Please close the nose of a small drone, over its power distribution board, against knocks and most of the rain. Measure ahead of the bulkhead's front face, down from the deck's underside, and sideways from the middle.

The board is 44 mm wide, from 2 to 35.5 mm down; its parts reach 9.7 mm ahead and the leads beside it 11.3 mm. A payload socket, 15.65 mm wide, opens downward 36.3 mm down, from 4.1 to 8.5 mm ahead; its plug comes from below. The deck roofs everything to 21 mm ahead.

The cage sides' outer faces are 47.6 mm out, each with an M2 screw 2 mm behind the datum and 22.5 mm down. The sides start 0.3 mm ahead of the datum, but below 31 mm down only 9.7 mm behind it. Along each side runs a lead channel, 14 mm high, centred 38 mm down and open outward, between flanges that reach at least 52.6 mm out; cover it from 10 to 30 mm behind. The leads reach 50 mm out. The battery, 88.2 mm wide, ends 5.2 mm behind the datum, and its switch, from 62.5 mm down, stays free. 300 a year.

Nothing loads this cover but hands and light knocks, so it can be a thin shell. Its shape is awkward, though: a box with a floor, two ears and two tongues that point backward. At 300 a year a mould for that doesn't pay. Nylon powder printing makes it in one piece without supports, in black PA12 with 1 mm walls.

The front stands 12.8 mm ahead of the bulkhead, which leaves the leads about half a millimetre. The top is open, since the deck closes it with a gap of 0.2 mm. A window in the floor lets the payload plug in.

Each ear lies on the outside of a cage side and takes the M2 screw there. Each tongue is 13.6 mm high, so it slides into the 14 mm channel with 0.2 mm above and below, and hides the leads. The back is cut away across the bay to clear the battery. There is a 5.5 x 2 mm slot in each flank.

CAD program (build123d, mm):

```python
"""Nose cover. Covers the distribution board; its two tongues lie between the flanges over the arm leads.

The nose is at -x and z points up. The bulkhead's front face lies at x = -106.7, the deck's underside at z = 248.5 and the middle at y = 0.
"""

from build123d import *

ARM_Z = 210.5
M2_CLEAR = 2.2
CORNER_R = 2
BAY_Y, SIDE_Z, SIDE_H = 44.6, 171, 77.5
SIDE_FRONT = -97
SIDE_NOSE = -107
RIB_DEPTH = 3
FLANGE_GAP = 14
DUCT_DEPTH = 8
BULKHEAD_T, BULKHEAD_SCREW_ZS = 4, (226, 243)
PACK_X = -101.5
OVERTRAVEL = 1.2
DECK_Z = SIDE_Z + SIDE_H
COVER_X, COVER_Y, COVER_Z, COVER_WALL = -119.5, 45, 210.5, 1
PDB_GAP = 2.5
PAYLOAD_BODY = (15.65, 9.9, 4.4)


def outline(points):
    """A face on the XY plane with these corners."""
    face = Face(Wire.make_polygon([(x, y, 0) for x, y in points]))
    return face if face.normal_at().Z > 0 else -face


def box_face(x0, x1, y0, y1):
    return outline([(x0, y0), (x1, y0), (x1, y1), (x0, y1)])


def rounded(face, radius=CORNER_R):
    return face.fillet_2d(radius, face.vertices())


STOP_X = PACK_X - OVERTRAVEL
BULKHEAD_X = STOP_X - BULKHEAD_T / 2
EAR_Y = BAY_Y + RIB_DEPTH

def plan(quarter, end):
    return outline([*quarter, (end, quarter[-1][1]), (end, -quarter[-1][1]), *[(x, -y) for x, y in reversed(quarter)]])

w, duct_y = COVER_WALL, BAY_Y + DUCT_DEPTH
channel = (ARM_Z - FLANGE_GAP / 2 + 0.2, ARM_Z + FLANGE_GAP / 2 - 0.2)
with BuildPart() as cover:
    extrude(Pos(0, 0, COVER_Z) * plan([(COVER_X, COVER_Y), (COVER_X + 7, EAR_Y + w)], SIDE_NOSE - 0.2), DECK_Z - 0.2 - COVER_Z)
    extrude(Pos(0, 0, COVER_Z) * plan([(COVER_X + 2, COVER_Y), (SIDE_NOSE - 3, duct_y)], SIDE_FRONT - 0.2), channel[1] - COVER_Z)
    for s in (-1, 1):
        with BuildSketch(Plane.XZ.offset(s * EAR_Y)):
            with Locations((BULKHEAD_X - 1.5, BULKHEAD_SCREW_ZS[0])):
                RectangleRounded(9, 8, 2)
            with Locations((BULKHEAD_X, BULKHEAD_SCREW_ZS[0])):
                Circle(M2_CLEAR / 2, mode=Mode.SUBTRACT)
        extrude(amount=s * w)
        extrude(Pos(0, 0, channel[0]) * box_face(SIDE_FRONT - 1, -76, s * (duct_y - w), s * duct_y), channel[1] - channel[0])
    extrude(Pos(0, 0, COVER_Z + w) * plan([(COVER_X + w, COVER_Y - 0.6), (COVER_X + 7.3, EAR_Y)], SIDE_FRONT), SIDE_H, mode=Mode.SUBTRACT)
    extrude(Pos(0, 0, COVER_Z + w) * plan([(COVER_X + 3.5, COVER_Y - 0.6), (SIDE_NOSE - 2.6, duct_y - w)], SIDE_FRONT),
            channel[1] - COVER_Z - 2 * w, mode=Mode.SUBTRACT)
    extrude(Pos(0, 0, COVER_Z + w) * box_face(SIDE_NOSE - 0.2, SIDE_FRONT, w - duct_y, duct_y - w), channel[1] - COVER_Z - w, mode=Mode.SUBTRACT)
    extrude(box_face(STOP_X - 0.3, 0, -BAY_Y, BAY_Y), DECK_Z, mode=Mode.SUBTRACT)
    payload_window = box_face(COVER_X + w, STOP_X - BULKHEAD_T - PDB_GAP - 1, -PAYLOAD_BODY[0] / 2, PAYLOAD_BODY[0] / 2)
    extrude(rounded(payload_window, 1), COVER_Z + w, mode=Mode.SUBTRACT)
    with BuildSketch(Plane.XZ):
        with Locations((COVER_X + 4.8, 232)):
            SlotOverall(5.5, 2)
    extrude(amount=duct_y, both=True, mode=Mode.SUBTRACT)

result = cover.part
```
